Design the front and top cover of a machine head that turns round a column.

Datum: column axis, z = 0 at the head's underside, front toward -y.

- Frame floor: underside at z = 0.9, front edge at y = -168, with M3 nuts at x = -52, 0 and 52, y = -160, screwed from below.
- Rear cover: outer face at y = 124.1, with M3 nuts behind it at x = ±45, z = 273.
- Flat side plates, set in from the sides, close the ends. The head is 154 wide.
- Inside, a motor reaches y = -158.5 at z = 277, and screw heads on the frame's top reach z = 286.5.
- A nameplate 77 × 20 needs an upright flat at the front, near z = 78.

As the head turns, nothing may pass 230 from the column's axis. Solvent splashes reach it, and it comes off for service. 200 a year.

A moulded hood would need a costly tool for 200 pieces a year. This one is a single strip of 0.91 mm DC01 steel, laser-cut, folded and powder coated. With the ends left open for the side plates there are no corners to weld, and five parallel bends make the whole shape. They are folded from both ends toward the top.

At the rear a 24 mm lip hangs over the rear cover and takes two screws. The top lies at z = 289, so its inner face clears the screw heads by 1.6. The front slopes from y = -167 at the top to -190, and passes the motor by about 9. An upright facet from z = 64 to 91 takes the nameplate. Below it the sheet runs back to y = -171 and turns under the floor in a 19 mm lip with three screw holes.

The front corners swing at √(190² + 77²) = 205, inside the 230 allowed.

The model, in build123d:

```python
"""Hood."""

from build123d import *

THIN = 0.91
CLEAR = {3: 3.4, 4: 4.5, 5: 5.5, 6: 6.6}  # clearance holes
HEAD_W = 154
HEAD_H = 289
HEAD_BACK = 125
HEAD_OUTLINE = [(HEAD_BACK, HEAD_H), (-167, HEAD_H), (-190, 91), (-190, 64), (-171, 0)]
HOOD_SCREWS = [(x, -160) for x in (-52, 0, 52)]
REAR_SCREWS = [(x, 273) for x in (-45, 45)]


def inset(corners, by, closed=False):
    """The same line of corners, moved to its left."""
    points = [Vector(*c) for c in corners]
    ends = zip(points, points[1:] + points[:1]) if closed else zip(points, points[1:])
    left = [(b - a).normalized().rotate(Axis.Z, 90) for a, b in ends]
    pairs = zip(left[-1:] + left[:-1], left) if closed else zip(left[:1] + left, left + left[-1:])
    return [tuple(p + (m + n) * (by / (1 + m.dot(n))))[:2] for p, (m, n) in zip(points, pairs)]


def folded(plane, t, *corners):
    """Section of a folded sheet: its outer face turns left at the corners."""
    with BuildSketch(plane) as section:
        with BuildLine():
            FilletPolyline(*corners, radius=2 * t)
            FilletPolyline(*(inner := inset(corners, t)), radius=t)
            Line(corners[0], inner[0])
            Line(corners[-1], inner[-1])
        make_face()
    return section.sketch


def boss(d, z0, z1, places=((0, 0),), plane=Plane.XY, mode=Mode.ADD):
    with Locations(*(plane.location * Pos(x, y, (z0 + z1) / 2) for x, y in places)):
        Cylinder(d / 2, abs(z1 - z0), mode=mode)


def holes(d, places, plane=Plane.XY, reach=5):
    """Holes through a sheet that lies within reach of the plane."""
    boss(d, -reach, reach, places, plane, Mode.SUBTRACT)


with BuildPart() as hood:
    extrude(folded(Plane.YZ, THIN, (HEAD_BACK, HEAD_H - 24), *HEAD_OUTLINE, (HOOD_SCREWS[0][1] + 8, 0)), HEAD_W / 2, both=True)
    holes(CLEAR[3], HOOD_SCREWS)
    holes(CLEAR[3], REAR_SCREWS, Plane.XZ.offset(-HEAD_BACK))

result = hood.part
```
